Design the shaft that joins a metronome's escape wheel to its bell drum and keeps the two in time.

Datum is the inner face of the left frame cheek, positive to the right. The cheeks are 1.6 mm steel; the right one's inner face is at 35.8 mm. Bearing holes are 3.5 mm left and 2.5 mm right.

The wheel goes between the cheeks. Its hub begins at 0.08 mm, with a hexagon hole 2.56 mm across flats for 6 mm, then a round bore of 2.36 mm at its tightest. The drum's hub sits outside the left cheek, from -2.0 to -11.7 mm, with a hexagon hole 3.96 mm across flats, its flats in line with those of the wheel's hole. It must not come off, even if its fit slackens.

The wheel's pinion takes up to 17 N sideways, at 20.2 mm, when the key is forced. The drum needs up to 3 N mm. End play should be set at one cheek only. Oiled, indoors, 50,000 a year.

Everything goes on from one end, so the diameters fall in steps from a head: 6 mm head, 4 mm hexagon, 3.4 mm journal, 2.6 mm hexagon, 2.4 mm pivot. That order also suits cold heading in C10C steel, with zinc plating.

The drum slides over the pivot up to the head. Once the shaft is in its bearing, head and cheek shut the drum in, so its 0.04 mm press fit isn't the only thing holding it. The two hexagons time drum to wheel without any setting.

The journal is 1.76 mm long in a 1.6 mm cheek. The larger hexagon on one side and the wheel's hub on the other give 0.16 mm of end play, and the right bearing sets none.

With 17 N at the pinion, the bending moment is about 160 N mm. On the 2.4 mm pivot that is about 120 MPa, which cold-worked low-carbon steel carries.

The model, in FreeCAD:

```python
"""Escape shaft. Its two hexagons time the drum's cams to the wheel's teeth, whichever way round these go on; a press fit holds the wheel on its shoulder.
The shaft lies on z, positive to the right; the brief's datum, the left cheek's inner face, is at z = -13."""

import math

import FreeCAD as App
import Part
from FreeCAD import Vector

WHEEL_BEARINGS = (3.5, 2.5)
WHEEL_AF = 2.6
WHEEL_SEAT = 6
DRUM_AF = 4
DRUM_SEAT = 10
SHAFT_HEAD = (6, 1.5)
FLOAT = 0.08  # on each side of the left cheek
PLAY = 0.1
SHEET = 1.6
CHEEK_L = -13
CHEEK_R = 22.8


def lathed(profile):
    """Revolves corners (r, z) about z."""
    points = [Vector(r, 0, z) for r, z in profile]
    face = Part.Face(Part.makePolygon(points + points[:1]))
    return face.revolve(Vector(0, 0, 0), Vector(0, 0, 1), 360)


def hexagon(af, z0, z1):
    """A six-sided prism on z."""
    r = af / math.sqrt(3)
    corners = [Vector(r * math.cos(math.radians(a)), r * math.sin(math.radians(a)), z0) for a in range(0, 360, 60)]
    return Part.Face(Part.makePolygon(corners + corners[:1])).extrude(Vector(0, 0, z1 - z0))


JOURNAL = (CHEEK_L - SHEET - FLOAT, CHEEK_L + FLOAT)
DRUM_HEX, WHEEL_HEX = (JOURNAL[0] - DRUM_SEAT, JOURNAL[0]), (JOURNAL[1], JOURNAL[1] + WHEEL_SEAT)


def escape_shaft_profile(drum, wheel):
    """Head, the drum's seat, left journal, the wheel's seat, right pivot."""
    (journal, pivot), end = [(d - PLAY) / 2 for d in WHEEL_BEARINGS], CHEEK_R + SHEET + 1
    head = (DRUM_HEX[0] - SHAFT_HEAD[1], DRUM_HEX[0])
    return [
        (0, head[0]),
        *[
            (r, z)
            for r, span in (
                (SHAFT_HEAD[0] / 2, head),
                (drum, DRUM_HEX),
                (journal, JOURNAL),
                (wheel, WHEEL_HEX),
            )
            for z in span
        ],
        (pivot, WHEEL_HEX[1] + 0.3),
        (pivot, end - 0.3),
        (pivot - 0.3, end),
        (0, end),
    ]


result = (
    lathed(escape_shaft_profile(DRUM_AF / 2 - 0.02, WHEEL_AF / 2 - 0.02))
    .fuse(hexagon(DRUM_AF, *DRUM_HEX))
    .fuse(hexagon(WHEEL_AF, *WHEEL_HEX))
    .removeSplitter()
)
Part.show(result)
```
